- Ties together the two foot bars of a bench-top camera-alignment stage, and carries its removable camera post.
- Datum: middle of this part's top face; x right, y to the rear, z up.
- Foot bars: 20 x 20 mm, inner faces at x ±131, tops at z 0. M6 screws come through each at y -18 and +14, z -8.
- Post's foot: 104 x 40 mm, standing on the top from y -30 to +10; the 25 mm post itself stands behind it, to y +29.5. Two M6 hand knobs at (±39, -14) reach down to z -12.
- Two 4 mm m6 pins at (±39, 3) locate the foot and must stay here when it is lifted off.
- Room: box wall at y -36, foot bars' ends at y +36, bench at z -30.
- Load: a hand's 100 N downward, 308 mm ahead of the datum.
- Dry indoor use; 60 a year.

The bar works mostly as a torsion link: 100 N at 308 mm is 30.8 N m, and half goes to each foot bar. The two screws at an end stand 32 mm apart, so each sees 15.4/0.032 = 480 N sideways, which the friction of a tightened M6 joint holds.

I saw it from 60 x 16 mm flat bar in 6061-T6. Only the ends need milling: they are squared at 262 mm, and that sets the foot bars parallel. The 60 mm width supports both the foot and the post behind it. The 16 mm thickness takes the knobs' 12 mm of thread without a stud showing below, and puts the end screws at mid-height. Their threads are 12 mm deep.

The pins' holes are reamed to 3.98 mm, 6.5 deep, so the pins press in and stay when the post comes off.

CAD program (CadQuery, mm):

```python
"""Cross bar."""

import cadquery as cq

PITCH = {2.5: 0.45, 3: 0.5, 4: 0.7, 5: 0.8, 6: 1}
MOUTH = 0.3
DOWEL_D = 4
DOWEL_HOLE = 6.5
PIN_PRESS = 0.02  # the hole that keeps an m6 pin is reamed so much under
DOWEL_TIGHT = DOWEL_D - PIN_PRESS
BAR = 20
BAR_X = 141
CROSS_BAR_Y, CROSS_BAR_W, CROSS_BAR_T = 226, 60, 16
CROSS_BAR_L = 2 * BAR_X - BAR
CROSS_BAR_SCREWS, CROSS_BAR_THREAD = (-18, 14), 12
SHOE_DOWELS = [(-39, 229), (39, 229)]
SHOE_KNOBS = [(-39, 212), (39, 212)]


def drilled_depth(d, depth):
    return depth + 2 * PITCH[d]


def tapped(work, d, depth):
    """A blind thread, with its core hole going deeper."""
    return work.cboreHole(d - PITCH[d], d, depth, drilled_depth(d, depth))


def dowel_hole(work, d=DOWEL_D, depth=DOWEL_HOLE):
    """A blind reamed hole, with its pilot hole going deeper."""
    return work.cboreHole(round(d - 0.2, 1), d, depth, depth + 1)


bar = cq.Workplane("XY", origin=(0, 0, -CROSS_BAR_T)).box(
    CROSS_BAR_L, CROSS_BAR_W, CROSS_BAR_T, centered=(True, True, False)
)
for s in (-1, 1):
    end = cq.Plane(origin=(s * CROSS_BAR_L / 2, 0, -CROSS_BAR_T / 2), xDir=(0, 1, 0), normal=(s, 0, 0))
    screws = bar.copyWorkplane(cq.Workplane(end)).pushPoints([(y, 0) for y in CROSS_BAR_SCREWS])
    bar = tapped(screws, 6, CROSS_BAR_THREAD)

bar = (
    bar.copyWorkplane(cq.Workplane("XY"))
    .pushPoints([(x, y - CROSS_BAR_Y) for x, y in SHOE_KNOBS])
    .hole(6)
)
dowels = bar.copyWorkplane(cq.Workplane("XY")).pushPoints([(x, y - CROSS_BAR_Y) for x, y in SHOE_DOWELS])
bar = dowel_hole(dowels, DOWEL_TIGHT)

# the lead-in at the mouths of the dowel holes
bar = bar.faces(">Z").edges(cq.selectors.RadiusNthSelector(0)).chamfer(MOUTH)

result = bar
```
